Needed: 200,000 a year, four to a pan. Each one fixes one foot of a stainless steel carrying handle to the wall of an aluminium cooking pan.

- Pass through a 5.2 mm hole in 3.9 mm of wall and 3.5 mm of foot.
- Bear inside on a hollow wall of about 126 mm radius, and outside on a flat foot 15 mm wide that ends 7.5 mm past the hole's axis.
- Hold 400 N of pull and 50 N across the shank.
- Keep liquid in without a separate seal.
- Be easy to wipe on the food side, and stand 180 °C.
- Go in from inside the pan and be closed cold at a bench press.

Sealing the hole settles the choice: a solid rivet of soft aluminium 5052 swells when it is upset and fills the hole. It is headed from wire and goes in with 0.2 mm of play, then grows to 5.2 mm.

The head inside is a low dome, 10 mm across and 2.2 mm high, which a cloth passes over. Its flat underside meets a hollow wall, so it bears on its edge. The gap at the middle is about 5² / (2 × 126) = 0.1 mm, and the shank allows 0.15 mm for it.

The tail is upset to 8 mm across and 3 mm high, which fits the 15 mm foot. The pull makes 400 / 21.2 = 19 MPa in the shank, far below what the alloy bears.

CAD program (CadQuery, mm):

```python
"""Side rivet."""

import math

import cadquery as cq

mouth_r, pan_h = 130, 64
rim_h = 6.5
rim_step = 1
mouth_flare = 0.15  # slope of the wall inside the mouth, which the lid's skirt follows
step_r = 100.5
step_h = 2
base_t = 4.5
outer_wall = [(step_r, step_h), (112.5, 10), (122, 22), (129.5, 40), (132.5, pan_h - rim_h - rim_step)]
inner_wall = [(90, base_t), (109, 12), (118.5, 23), (125.5, 40), (mouth_r, pan_h)]
foot_t = 4
rivet_z = 42.5
foot_bed = 0.5  # the foot is hollowed to lie on the wall
side_hole_d = 5.2
head_d, head_h, head_rim = 10, 2.2, 0.6
head_gap = 0.15  # the head bears with its edge on the hollow wall
side_tail_d, side_tail_h, tail_bulge = 8, 3, 0.6
outside = cq.Workplane("XY").spline(outer_wall).val()
inside = cq.Workplane("XY").spline(inner_wall, tangents=[(1, 0), (mouth_flare, 1)]).val()
# the outer wall from the rivet's height upwards starts at the rivet's spot
above_rivet = cq.Solid.makeBox(2 * mouth_r, pan_h, 2, cq.Vector(0, rivet_z, -1))
wall_spot = cq.Workplane(obj=outside.intersect(above_rivet)).vertices("<Y").val()
wall_t = inside.distance(wall_spot)
side_grip = head_gap + wall_t + foot_t - foot_bed

# the head is a spherical cap on a short rim
dome_h = head_h - head_rim
dome_r = ((head_d / 2) ** 2 + dome_h**2) / (2 * dome_h)
dome_mid = (head_d / 4, -head_h + dome_r - math.sqrt(dome_r**2 - (head_d / 4) ** 2))
tail_r = side_tail_d / 2 - tail_bulge

result = (
    cq.Workplane("XZ")
    .moveTo(0, -head_h)
    .threePointArc(dome_mid, (head_d / 2, -head_rim))
    .lineTo(head_d / 2, 0)
    .lineTo(side_hole_d / 2, 0)
    .lineTo(side_hole_d / 2, side_grip)
    .lineTo(tail_r, side_grip)
    .threePointArc((side_tail_d / 2, side_grip + side_tail_h / 2), (tail_r, side_grip + side_tail_h))
    .lineTo(0, side_grip + side_tail_h)
    .close()
    .revolve(360, (0, 0, 0), (0, 1, 0))
)
```
